An air cylinder's piston needs a rod to carry its push and pull to the tool. Positions are for the retracted rod, from the housing's front face.
- Ahead: M6 x 1 male thread, 12 mm long, ending at 19 mm. A spanner must hold the rod near the housing.
- Behind: seal from 2 mm, bushing with an 8 mm bore from 10.7 to 16.7 mm.
- Piston: aluminium, 6 H7 bore with a 0.3 mm chamfer at its front end, from 43.8 to 62.2 mm behind, joined airtight with an O-ring 4.5 x 1.
- Free depth behind the piston ends at 67.3 mm; the end stop gives up to 1.8 mm.
- 900 N either way at the stops; up to 500 mm/s; unoiled air.
- Quantity: 20,000 a year.

Stainless 303 needs no plating against rust and turns well. Both ends are turned on bar, the flats milled, and the sliding length ground to 7.96 mm and polished, which leaves 0.04 mm in the bushing.

The piston sits on a 5.98 mm tail against a step. Behind it, a groove with 45° flanks takes the piston's folded lip; this saves a thread and a nut. The step bears on 15.5 mm², 58 MPa at 900 N, and the groove on 12.2 mm², 74 MPa. The smallest section that carries the pull, in both grooves of the tail, is 4.5 mm across: 900 / 15.9 = 57 MPa.

The tail ends 65.5 mm behind the front face, which leaves the 1.8 mm that the stop needs. Flats 6 mm across run from the front face to the shoulder 5 mm ahead. Even with 1.8 mm of give they stay short of the seal at 2 mm.

CAD program (build123d, mm):

```python
"""Rod. From the tail's end at z = 0."""

from build123d import *

BORE, STROKE = 20, 25
STROKE_SPARE = 0.3  # the stroke is held to +1/0, so the stops stand this much further apart
TRAVEL = STROKE + STROKE_SPARE
WALL = 18
EDGE = 0.3
FINE_R = 0.2
BUMPER_T = 3
PISTON_L = 13.4
PISTON_BORE = 6
HUB_L = 2.5
PISTON_AT = WALL + TRAVEL + BUMPER_T  # its front face, retracted
ROD_D, ROD_REACH, STUD_L = 7.96, 19, 14  # 8 mm, less its running clearance in the bushing
M6 = 6
STUD_THREAD = 12
RELIEF_D = 4.7
FLATS, FLATS_L, SHOULDER_EDGE, TIP_EDGE = 6, 5, 1, 0.7
TAIL_D, TAIL_LAND, SWAGE_D, SWAGE_W = PISTON_BORE - 0.02, 1.3, 4.5, 2
GASKET_AT, GASKET_D, GASKET_W = 12, 4.5, 1.4  # from the tail's end
SWAGE_FLANK = (TAIL_D - SWAGE_D) / 2
TAIL_L = TAIL_LAND + SWAGE_W + PISTON_L + 2 * HUB_L
ROD_L = ROD_REACH + PISTON_AT - HUB_L + TAIL_L
UP = (Align.CENTER, Align.CENTER, Align.MIN)
DOWN = (Align.CENTER, Align.CENTER, Align.MAX)


def round_step(d, z0, z1, mode=Mode.ADD):
    """A cylinder on the z axis, from z0 to z1."""
    with Locations((0, 0, min(z0, z1))):
        Cylinder(d / 2, abs(z1 - z0), align=UP, mode=mode)


def half_section(*corners):
    """A sketch to revolve about z, from (diameter, z) corners."""
    with BuildSketch(Plane.XZ) as sketch:
        Polygon(*[(d / 2, z) for d, z in corners], align=None)
    return sketch.sketch


def ring_groove(d_floor, d_out, z0, width):
    """Cuts a square groove from z0 upward."""
    revolve(half_section((d_floor, z0), (d_out, z0), (d_out, z0 + width), (d_floor, z0 + width)), Axis.Z, mode=Mode.SUBTRACT)


def circles_at(part, z, d):
    """The circular edges of diameter d about the z axis at height z."""
    return [e for e in part.edges().filter_by(GeomType.CIRCLE) if abs(e.radius - d / 2) < 1e-3 and (e.arc_center - Vector(0, 0, z)).length < 1e-3]


def swage_groove(z):
    """The corners of the rod's groove, from z upward."""
    return (TAIL_D, z), (SWAGE_D, z + SWAGE_FLANK), (SWAGE_D, z + SWAGE_W - SWAGE_FLANK), (TAIL_D, z + SWAGE_W)


shoulder = ROD_L - STUD_L
with BuildPart() as rod:
    round_step(TAIL_D, 0, TAIL_L)
    round_step(ROD_D, TAIL_L, shoulder)
    chamfer(circles_at(rod, 0, TAIL_D), EDGE)
    fillet(circles_at(rod, TAIL_L, TAIL_D), FINE_R)
    chamfer(circles_at(rod, shoulder, ROD_D), SHOULDER_EDGE)
    round_step(RELIEF_D, shoulder, ROD_L - STUD_THREAD)
    round_step(M6, ROD_L - STUD_THREAD, ROD_L)
    chamfer(circles_at(rod, ROD_L, M6), TIP_EDGE)
    revolve(half_section(*swage_groove(TAIL_LAND)), Axis.Z, mode=Mode.SUBTRACT)
    ring_groove(GASKET_D, BORE, GASKET_AT, GASKET_W)
    with Locations((0, 0, shoulder)), GridLocations(0, FLATS + ROD_D, 1, 2):
        Box(ROD_D, ROD_D, FLATS_L, align=DOWN, mode=Mode.SUBTRACT)

result = rod.part
```
